- Closes the round opening over a pivot pin on a robot's elbow lever. There is one opening on each side of the lever.
- Datum: the pin's axis and the lever's machined face.
- Lever: Ø162 face round a Ø104 opening, with eight M6 threads on a 140 mm circle, the lowest two 22.5° to either side of the bottom.
- Inside: the pin's head and its screws end 2 mm below the face. The room is packed with grease.
- Each opening needs an M10 × 1 port near the bottom: one side takes a grease nipple, the other a plug. Their threads are about 6 mm long.
- The joint is made tight with liquid gasket, and service staff must be able to part it without a chisel.
- Load: grease-gun pressure, briefly. From the nipple's side the grease goes on through a hole in the pin to its bearings, and the surplus leaves past their lip seals.
- IP54, visible from outside.
- 300 a year.

Everything inside stays below the face, so a flat disc is enough. It is laser-cut from S235, tapped in a jig, tumbled and powder coated.

The disc is Ø160, just inside the lever's Ø162 face, so no edge overhangs. Eight Ø6.6 holes on the 140 circle keep the gasket pressed all round.

It is 4.76 thick because of the port: M10 × 1 then gets nearly five turns without a welded boss, and a 6 mm thread comes through by little more than 1, clear of the screws 2 below.

Taken as a plate freely held at the 140 circle and pressed all over, the disc is stressed to 1.24 × (70 / 4.76)² = 268 times the pressure, so S235 yields at 235 / 268 = 0.88 MPa, about 9 bar. The bearings' lip seals let grease out well below that. But a gun can make hundreds of bar against a blocked way, and 9 bar is too little to feel at its handle. So whoever greases the joint must pump slowly, with a gauge at the gun's nozzle. At 4 bar, which stresses the disc to 268 × 0.4 = 107 MPa, he or she must stop, and clear the hole in the pin.

The port lies 44 from the centre, 5° off the bottom. That is inside the Ø104 opening. The same disc serves both sides, with a nipple in one and a plug in the other.

Liquid gasket glues the disc down, so two M5 threads sit between the screw holes. Screws turned into them press on the lever and jack the cover off.

CAD program (FreeCAD, mm):

```python
"""Lever cover."""

import math
import FreeCAD as App
import Part
from FreeCAD import Vector

PLATE = 4.76


def polar(r, degrees):
    return r * math.cos(math.radians(degrees)), r * math.sin(math.radians(degrees))


def ring(r, count, start=0, step=None):
    return [polar(r, start + k * (step or 360 / count)) for k in range(count)]


def drill(d, points):
    """Cylinders of diameter d that go right through the plate."""
    return [Part.makeCylinder(d / 2, PLATE + 2, Vector(x, y, -1)) for x, y in points]


LEVER_COVER_SCREWS = ring(70, 8, 22.5)
COVER_NIPPLE = polar(44, 265)
LEVER_COVER_HOLES = [(10, [COVER_NIPPLE]), (5, ring(70, 2, 45, 45))]  # the small ones jack it off

plate = Part.makeCylinder(160 / 2, PLATE)
bits = drill(6.6, LEVER_COVER_SCREWS)
for d, points in LEVER_COVER_HOLES:
    bits += drill(d, points)

result = plate.cut(bits)
Part.show(result)
```
